This pinion drives the output wheel of a steering servo and carries 0.98 N m at stall, with shocks when a car's wheel hits a rock. Take the output wheel's lower face as height zero.

The output wheel is aluminium, with 32 teeth of module 0.5, 25 degrees, profile shift -0.15. It is 4.8 thick and its axis is 10.5 mm away. Our pinion turns on a fixed, hardened 2.0 mm pin, between another gear's end at -0.05 and a brass flange at 7.7. An aluminium wheel, 2.4 thick, has to be fixed to it between 5.1 and 7.5 and feeds in the whole torque.

Speed reaches 356 rpm, in grease. Free play matters, because the horn shows it. Bores this small cannot be ground in our shop. Yearly need: 30,000.

At 10.5 mm centres, 42 teeth share the mesh, so this pinion has 10. With 25 degrees, ten teeth escape undercut from a shift of about 0.11; the pinion has 0.15, to match the wheel. The roots then lie 0.94 mm outside the bore.

The pitch force is 0.98/0.0025 = 392 N, and each tooth here works three times as often as one on the output wheel. That calls for 420 stainless steel, hobbed and then hardened. The bore is reamed to 2.02 before hardening and stays so, which gives 0.02 of play on the pin.

The teeth run the full 7.6 mm length. Over the last 2.5 they are turned down to 5.4 diameter. This stub presses into a matching toothed bore in the aluminium wheel, so the torque passes through tooth flanks, and the shoulder sets the wheel's height. The length leaves 0.15 of end play.

CAD program (FreeCAD, mm):

```python
"""Third pinion, drawn upside down: z = 0 is the stub's end, which lies at height 7.6 in the servo."""

import math

import FreeCAD as App
import Part
from FreeCAD import Vector

MODULE = 0.5
TEETH = 10
ANGLE = 25
SHIFT = 0.15
BACKLASH = 0.04
ADDENDUM = 1.0
STUB_D = 5.4
STUB_LENGTH = 2.5
END_CHAMFER = 0.1
BREAK = 0.1
THIRD_LENGTH = 7.6
PIN_BORE = 2.02


def polar(r, angle):
    return Vector(r * math.cos(angle), r * math.sin(angle), 0)


def tip_r():
    return MODULE * (TEETH / 2 + ADDENDUM + SHIFT)


def root_r():
    return MODULE * (TEETH / 2 - 1.25 + SHIFT)


def tooth_gaps(length):
    """The gaps of an involute gear that has a tooth on +x."""
    alpha, pitch_r = math.radians(ANGLE), MODULE * TEETH / 2
    base_r, root, outer = pitch_r * math.cos(alpha), root_r(), tip_r() + 0.1 * MODULE
    gap = MODULE * (math.pi / 2 - 2 * SHIFT * math.tan(alpha)) + BACKLASH
    involute = lambda a: math.tan(a) - a
    half = lambda r: gap / 2 / pitch_r - involute(alpha) + involute(math.acos(min(base_r / r, 1)))
    radii = [base_r + (outer - base_r) * (k / 5) ** 1.5 for k in range(6)]

    # Root fillets, tangent to the root circle and to the radial flanks
    flank = half(root)
    fillet = min(0.35 * MODULE, 0.85 * root * flank)
    centre_r = root + fillet
    centre_angle = flank - math.asin(fillet / centre_r)
    flank_r = math.sqrt(centre_r**2 - fillet**2)
    middle = (centre_angle + flank + 1.5 * math.pi) / 2

    edges = []
    for side in (-1, 1):
        curve = Part.BSplineCurve()
        curve.interpolate([polar(r, side * half(r)) for r in radii])
        edges.append(curve.toShape())
        edges.append(Part.LineSegment(polar(flank_r, side * flank), polar(base_r, side * flank)).toShape())
        edges.append(Part.Arc(
            polar(root, side * centre_angle),
            polar(centre_r, side * centre_angle) + polar(fillet, side * middle),
            polar(flank_r, side * flank),
        ).toShape())
    edges.append(Part.Arc(polar(root, -centre_angle), Vector(root, 0, 0), polar(root, centre_angle)).toShape())
    edges.append(Part.Arc(polar(outer, -half(outer)), Vector(outer, 0, 0), polar(outer, half(outer))).toShape())

    one = Part.Face(Part.Wire(Part.sortEdges(edges)[0])).extrude(Vector(0, 0, length))
    return [one.rotated(Vector(0, 0, 0), Vector(0, 0, 1), (k + 0.5) * 360 / TEETH) for k in range(TEETH)]


def half_section(points):
    """A turned piece's half section through (radius, height) points."""
    corners = [Vector(x, 0, z) for x, z in points]
    return Part.Face(Part.makePolygon(corners + corners[:1]))


def pinion_contour(length):
    """The outside of a pinion's blank, from the end with the stub (z = 0) up."""
    tip = tip_r()
    return [
        (STUB_D / 2 - 0.2, 0),
        (STUB_D / 2, 0.2),
        (STUB_D / 2, STUB_LENGTH),
        (tip, STUB_LENGTH),
        (tip, length - END_CHAMFER),
        (tip - END_CHAMFER, length),
    ]


length = THIRD_LENGTH
r = PIN_BORE / 2

section = half_section([(r, BREAK), (r + BREAK, 0), *pinion_contour(length), (r + BREAK, length), (r, length - BREAK)])
blank = section.revolve(Vector(0, 0, 0), Vector(0, 0, 1), 360)

result = blank.cut(tooth_gaps(length)).removeSplitter()
Part.show(result)
```
